A telescope's small second mirror has to be tilted by fractions of a degree until the star images are round, then stay there. This part holds the mirror and does the tilting, by up to 1 degree any way.

It works in a holder with a 57 mm bore and a flat floor; distances are from that floor. The mirror is glass, 54 mm across, 48 g, with a flat back that belongs at 15 mm. Three M3 screws come through the floor on an 18 mm radius, 120 degrees apart, and end at 11.5 mm. They can only pull, so the part needs something to push against at the floor's centre. Temperatures run from -10 to +35 °C, and the glass must not be strained. One per telescope, 4,000 a year.

Three pulling screws need one fixed point between them, so a short cone rises 5 mm from the back of a disc and its 3 mm tip rests on the holder's floor. Slackening one screw and tightening the others tilts the disc and locks it.

The disc is 56.4 mm across and 10 mm thick. At 1 degree its far edge, 15 mm from the pivot, swings 0.26 mm, and there is 0.3 mm to the bore. The M3 threads go right through. The screws engage 6.5 mm, over two diameters, and end 3 mm short of the recess behind the glass.

That recess is 50 mm across and 0.5 mm deep, for pads of silicone. The glass rests on the 2 mm of rim outside it, which sets its position, while the soft pads hold it without strain as the metal shrinks. It is turned from 6061 and anodised black against stray light.

The part in CadQuery (millimetres):

```python
"""Mirror carrier. The holder's floor is at z = 250, and the brief's distances run from it toward -z."""

import math
import cadquery as cq

THIRDS = (0, 120, 240)
HOLDER_BORE = 57
HOLDER_FLOOR = 250
COLLIMATION_R = 18
CARRIER_Z = 235
SECONDARY_D = 54
SILICONE = 0.5


def polar(r, angle):
    return r * math.cos(math.radians(angle)), r * math.sin(math.radians(angle))


COLLIMATION = [polar(COLLIMATION_R, a + 20) for a in THIRDS]
CARRIER_TOP = CARRIER_Z + 10
CARRIER = [(HOLDER_BORE / 2 - 0.3, CARRIER_Z), (HOLDER_BORE / 2 - 0.3, CARRIER_TOP), (5, CARRIER_TOP), (1.5, HOLDER_FLOOR)]
CARRIER_BED = SECONDARY_D - 4

carrier = (
    cq.Workplane("XZ")
    .polyline([(0, CARRIER_Z), *CARRIER, (0, HOLDER_FLOOR)])
    .close()
    .revolve(360, (0, 0, 0), (0, 1, 0))
)
bed = cq.Workplane("XY", origin=(0, 0, CARRIER_Z)).circle(CARRIER_BED / 2).extrude(SILICONE)
carrier = (
    carrier.cut(bed)
    .copyWorkplane(cq.Workplane("XY", origin=(0, 0, CARRIER_TOP)))
    .pushPoints(COLLIMATION)
    .hole(3, 11)
)

result = carrier
```
